A servo's gear train needs a wheel, 50,000 a year, that is driven by a 12-tooth pinion (module 0.3, shift +0.45) 9.0 mm to one side with 33 N at stall, at a ratio of 4:1. Its own pinion has a seat of 12 teeth, module 0.3, shift +0.4, thinned by 0.02 mm and turned down to 3.8 mm across, from z = 0 to 2.0 mm, but the driving teeth lie lower, between z = -3.1 and -1.2, and a fixed round hood up to 6.4 mm across fills the axis below z = -0.1. Other gears turn below z = -3.1, above z = 2.4, and, beyond 4.9 mm from the axis on the driving side, above z = -1.1.

The seat is above the hood and the mesh is beside it, so the wheel becomes a bell: a toothed rim low down, a tube round the hood, and a roof that grips the pinion.

The rim has 48 teeth with a shift of -0.45 and is 1.2 mm thick, from z = -2.7 to -1.5. That leaves 0.4 mm to the gears below and above it. The tube is 6.9 mm inside, which clears the hood by about 0.25 mm, and 8.4 mm outside, which passes the neighbouring gear by 0.7.

The roof is 1.7 mm thick. Its hole is broached to the seat's tooth form, 0.015 mm tight, so that the teeth carry the 33 x 7.2 = 238 N mm.

I estimate about 1,400 MPa on the flanks at stall. Tempered 42CrMo4 bar of 350 HB yields only at 1,600, so the bell is turned, broached and hobbed as bought, and no quench distorts its thin tube.

The model, in build123d:

```python
"""Second wheel. Here z = 0 is the rim's lower face, which lies at z = -2.7 in the brief."""

import math
from build123d import *

second_wheel = (0.3, 48, -0.45, 0.03)
second_pinion = (0.3, 12, 0.4, 0.02)
pressure_angle = 20
wheel_gap = 0.4
first_z = 15.7
first_t = 1.0
second_t = 1.2
output_face = 3.1
bell_d, bell_room_d, bell_room_h = 8.4, 6.9, 3.0
small_stub_d = 3.8
press = 0.015


def pitch_r(gear):
    return gear[0] * gear[1] / 2


def tip_r(gear):
    return pitch_r(gear) + gear[0] * (1 + gear[2])


second_z = output_z = first_z + first_t + wheel_gap
third_pinion_z = second_z + second_t + wheel_gap
output_top = third_pinion_z + output_face
bell_h = output_top - second_z
standing = (Align.CENTER, Align.CENTER, Align.MIN)


def polar(r, angle):
    return r * math.cos(angle), r * math.sin(angle)


def gear_plan(gear, cut_to=None):
    """Involute teeth with rounded roots, one tooth on +x; cut_to is a diameter that they are turned down to."""
    module, teeth, shift, backlash = gear
    pitch, pressure = pitch_r(gear), math.radians(pressure_angle)
    base, root, tip = pitch * math.cos(pressure), pitch - module * (1.25 - shift), cut_to / 2 if cut_to else tip_r(gear)
    involute = lambda a: math.tan(a) - a
    at_base = (module * (math.pi / 2 + 2 * shift * math.tan(pressure)) - backlash) / (2 * pitch) + involute(pressure)
    half = lambda r: at_base - involute(math.acos(min(base / r, 1)))
    foot, step = root + 0.2 * module, 2 * math.pi / teeth
    radii = [foot + (tip - foot) * k / 4 for k in range(5)]
    with BuildSketch() as plan:
        with BuildLine():
            for middle in (k * step for k in range(teeth)):
                Spline(*[polar(r, middle - half(r)) for r in radii])
                ThreePointArc(polar(tip, middle - half(tip)), polar(tip, middle), polar(tip, middle + half(tip)))
                Spline(*[polar(r, middle + half(r)) for r in reversed(radii)])
                ThreePointArc(polar(foot, middle + half(foot)), polar(root, middle + step / 2), polar(foot, middle + step - half(foot)))
        make_face()
    return plan.sketch


with BuildPart() as wheel:
    extrude(gear_plan(second_wheel), second_t)
    Cylinder(bell_d / 2, bell_h, align=standing)
    Cylinder(bell_room_d / 2, bell_room_h, align=standing, mode=Mode.SUBTRACT)
    extrude(gear_plan(second_pinion, cut_to=small_stub_d - press), bell_h, mode=Mode.SUBTRACT)

result = wheel.part
```
